This is the right-hand main beam of a ride-on cart's chassis. Measure everything from its rear end.

- Cross members 20 mm square butt against its inner side at 22, 175, 330, 735 and 1,007 mm, flush above and below.
- The front wheel's carrier plate, 30 mm wide, sits under it, centred at 1,071 mm.
- The rear axle's carrier plate, 5 mm thick, hangs under it from 91 to 285 mm.
- Five floor brackets stand out from its outer side, every 122 mm from 360 to 848 mm.
- A floor lies on top. Two vertical M6 bolts at 18 and 600 mm clamp the floor down, each inside a solid steel spacer of 11 mm diameter that passes right through the beam.

Rider and cart together bend the beam with 110 N·m at 600 mm. It may be up to 1,100 mm long. Expect damp yards. We build five a year.

The beam must match the 20 mm cross members and still carry 110 N·m exactly where a bolt passes through it. I use 20 × 20 × 3 mm S355 tube, sawn to 1,090 mm. That ends 4 mm past the front carrier plate and leaves a ledge for the weld.

The spacer holes are 11.3 mm, drilled through the top and bottom walls at 18 and 600 mm. The 0.3 mm lets the spacers drop in before welding. Counted as empty, the hole at 600 mm leaves a second moment of about 4,080 mm⁴, so the stress is 110,000 × 10 / 4,080 = 270 MPa. With a 1.5 mm wall it would be about 360 MPa, above the 355 MPa yield. The welded spacer gives back some of the lost section. The tube is powder-coated after welding.

The model, in FreeCAD:

```python
"""Right sill, the right-hand main beam. z runs forward from its rear end, z = 0; y is vertical on the cart."""

import FreeCAD as App
import Part
from FreeCAD import Vector

FRAME_L = 1200
TUBE, TUBE_WALL, BORE_R = 20, 1.5, 1
BOLT_YS = (18, FRAME_L / 2, FRAME_L - 18)
SPACER_D = 11  # welded in where a bolt would crush the tube, then drilled for the bolt in a jig
SILL_L = 1090
SILL_WALL = 3
WELD_PLAY = 0.3


def rounded_bar(start, end, size, radius):
    """Square bar along z with its long edges rounded."""
    bar = Part.makeBox(size, size, end - start, Vector(-size / 2, -size / 2, start))
    long_edges = [e for e in bar.Edges if e.BoundBox.ZLength > (end - start) / 2]
    return bar.makeFillet(radius, long_edges)


def square_tube(start, end, holes=(), size=TUBE, wall=TUBE_WALL):
    """Square tube along z. A hole is (z, the way its wall faces, diameter, whether it goes through both walls)."""
    tube = rounded_bar(start, end, size, wall + BORE_R)
    tube = tube.cut(rounded_bar(start, end, size - 2 * wall, BORE_R))
    for z, (u, v), d, through in holes:
        axis = Vector(u, v, 0).normalize()
        base = Vector(0, 0, z)
        if through:
            tube = tube.cut(Part.makeCylinder(d / 2, 2 * size, base - axis * size, axis))
        else:
            tube = tube.cut(Part.makeCylinder(d / 2, size, base, axis))
    return tube


def spacer_seats(ys):
    return [(y, (0, 1), SPACER_D + WELD_PLAY, True) for y in ys]


def sill(*holes):
    return square_tube(0, SILL_L, [*spacer_seats(BOLT_YS[:2]), *holes], wall=SILL_WALL)


result = sill()
Part.show(result)
```
